Design the fixed axle inside a small conveyor roller. A machine has twelve, so we need 480 a year.

The roller turns on two 6002 bearings (15 bore, 9 wide) pressed into its ends. Their outer faces are 106 apart, and the roller's bore between them is 28. The axle spans between two thin aluminium side walls, 111.4 apart inside. An M8 screw comes through each wall and must clamp it against the axle's end; up to 13 of the screw reaches into the axle. The axle must not turn. At assembly one bearing is pressed in first, then the axle goes in, then the other bearing, so both inner rings must slide onto it.

Belt pull loads each bearing with up to 600 N. Expect rain and wet leaves.

Because the inner rings stand still, they don't need a press fit. I turn the seats to 14.96, and 0.008 of zinc all round brings them to the 14.976 of the model, so the rings slide on by hand but don't rattle.

Between the bearings the axle is 18 thick and 87.8 long. Its shoulders stop 0.1 short of each inner ring. That keeps the axle in place without ever preloading the bearings sideways.

The overall length is 111.44, equal to the space between the walls. Tightening the screws squeezes wall against axle end, doesn't bow the walls in, and stops the axle turning. Each end has 17 of M8 thread, more than the screw uses.

C45 bar is ample. The 600 N acts about 7 from the wall, and the drilled end sees 4,300 / 304 = 14 MPa. Zinc plating keeps the rust off.

The model, in FreeCAD:

```python
"""Roller axle."""

import FreeCAD as App
import Part
from FreeCAD import Vector

SHEET = 2.28
SEAT = 0.012
PITCH = {2.5: 0.45, 3: 0.5, 4: 0.7, 5: 0.8, 6: 1, 8: 1.25, 10: 1.5, 12: 1.75, 14: 2, 16: 2, 20: 2.5}
BEARINGS = {6002: (15, 32, 9, 20.4), 6803: (17, 26, 5, 19.9), 6805: (25, 37, 7, 28.8), 6206: (30, 62, 16, 40.3)}
Z = Vector(0, 0, 1)
SIDES = (-1, 1)
BOOM_HALF = 58
BOOM_INSIDE = BOOM_HALF - SHEET
ROLLER_HALF = 53


def tapped(shape, size, depth, point, along=Z):
    """Blind thread; the tap drill goes two pitches deeper and leaves its point."""
    core, floor = round(size - PITCH[size] + 0.01, 1), depth + 2 * PITCH[size]
    thread = Part.makeCylinder(size / 2, depth, point, along)
    drill = Part.makeCylinder(core / 2, floor, point, along)
    tip = Part.makeCone(core / 2, 0, 0.3 * core, point + along * floor, along)
    return shape.cut(thread).cut(drill).cut(tip)


seat, _, width, _ = BEARINGS[6002]
seat, shoulder = seat - 2 * SEAT, ROLLER_HALF - width - 0.1      # the standing rings slide on, and have end play

axle = Part.makeCylinder(seat / 2, 2 * BOOM_INSIDE, Vector(0, 0, -BOOM_INSIDE))
axle = axle.makeChamfer(0.5, [e for e in axle.Edges if isinstance(e.Curve, Part.Circle)])
axle = axle.fuse(Part.makeCylinder(18 / 2, 2 * shoulder, Vector(0, 0, -shoulder))).removeSplitter()
for side in SIDES:
    axle = tapped(axle, 8, 17, Vector(0, 0, side * BOOM_INSIDE), along=Vector(0, 0, -side))

result = axle
Part.show(result)
```
